Requirements for the cover over the mains terminals in a cooler's machine bay:

- Datum: middle of the terminal block, on the steel base; x along the block, z up.
- The block is 54 mm long, 20 mm wide and 15 mm high.
- The base has two tapped M3 holes at x = ±54 for the cover.
- Seven leads of up to 2.4 mm leave at the front, between x = −15 and +18, and two at the back, within ±15; all at about z = 5. They need some 20 mm beside the block to bend.
- With the cover on, a 12 mm test finger must not get in.
- Water may drip from above.
- The refrigerant nearby is flammable, so the material must put itself out.

The cover is taken off only for service. 4,000 are needed a year.

A lid that is closed on top and open below keeps both drips and fingers off. It is injection-moulded in flame-retardant ABS, grade V0, as an open box turned upside down. The walls are 2 mm throughout and lean 2°, so it leaves the mould without side cores.

At its rim the box measures 90 × 70 mm and it is 30 mm high. Inside, that leaves 23 mm in front of and behind the block for the leads to bend, and 13 mm above it. The corners are rounded.

Each long wall has a notch, about 40 mm wide and 9 mm high, at the base. It is wide enough for all the leads side by side, but too low for the 12 mm finger.

An ear at each end, 2 mm thick and 18 mm wide, lies flat on the base. Its 3.4 mm hole clears the M3 screw, and the screws stay outside the live space.

The model, in FreeCAD:

```python
"""Terminal cover, drawn mouth up: it is turned over onto the base, so z here points down from the brief's datum."""

import math

import FreeCAD as App
import Part
from FreeCAD import Vector

M3_FREE = 3.4
TUB_WALL = 2
EAR = 9
COVER_BOX = (90, 70, 30)
SIDES = (-1, 1)
Z = Vector(0, 0, 1)


def prism(points, direction):
    return Part.Face(Part.makePolygon(points + points[:1])).extrude(direction)


def tub_body(length, width, height, inset=0):
    x = length / 2 - inset
    y = width / 2 - inset
    depth = height - inset
    radius = 10 - inset
    draft = depth * math.tan(math.radians(2))
    # centre of the corner radii
    cx = x - radius
    cy = y - radius

    along = prism(
        [
            Vector(-x, -cy, 0),
            Vector(x, -cy, 0),
            Vector(x - draft, -cy, -depth),
            Vector(draft - x, -cy, -depth),
        ],
        Vector(0, 2 * cy, 0),
    )
    across = prism(
        [
            Vector(-cx, -y, 0),
            Vector(-cx, y, 0),
            Vector(-cx, y - draft, -depth),
            Vector(-cx, draft - y, -depth),
        ],
        Vector(2 * cx, 0, 0),
    )
    corners = []
    for sx, sy, angle in ((1, 1, 0), (-1, 1, 90), (-1, -1, 180), (1, -1, 270)):
        centre = Vector(sx * cx, sy * cy, -depth)
        corner = Part.makeCone(radius - draft, radius, depth, centre, Z, 90)
        corner.rotate(centre, Z, angle)
        corners.append(corner)

    body = along.multiFuse([across] + corners).removeSplitter()
    floor = min(body.Faces, key=lambda face: face.CenterOfMass.z)
    return body.makeFillet(4 - inset, floor.Edges)


def tub(length, width, height, hole):
    """An open box that hangs from its rim at z = 0, with a screw ear at each end."""
    x = length / 2 + EAR
    outline = Part.Wire(
        [
            Part.LineSegment(Vector(-x, -EAR, 0), Vector(x, -EAR, 0)).toShape(),
            Part.Arc(Vector(x, -EAR, 0), Vector(x + EAR, 0, 0), Vector(x, EAR, 0)).toShape(),
            Part.LineSegment(Vector(x, EAR, 0), Vector(-x, EAR, 0)).toShape(),
            Part.Arc(Vector(-x, EAR, 0), Vector(-x - EAR, 0, 0), Vector(-x, -EAR, 0)).toShape(),
        ]
    )
    ears = Part.Face(outline).extrude(Vector(0, 0, -TUB_WALL))
    for s in SIDES:
        ears = ears.cut(Part.makeCylinder(hole / 2, 3 * TUB_WALL, Vector(s * x, 0, -2 * TUB_WALL)))
    return (
        tub_body(length, width, height)
        .fuse(ears)
        .cut(tub_body(length, width, height, TUB_WALL))
    )


# a cable notch in each long wall
notches = prism(
    [Vector(x, -COVER_BOX[1], z) for x, z in ((-21, 0), (-20, -9), (20, -9), (21, 0))],
    Vector(0, 2 * COVER_BOX[1], 0),
)

cover = tub(*COVER_BOX, M3_FREE).cut(notches).removeSplitter()

result = cover
Part.show(result)
```
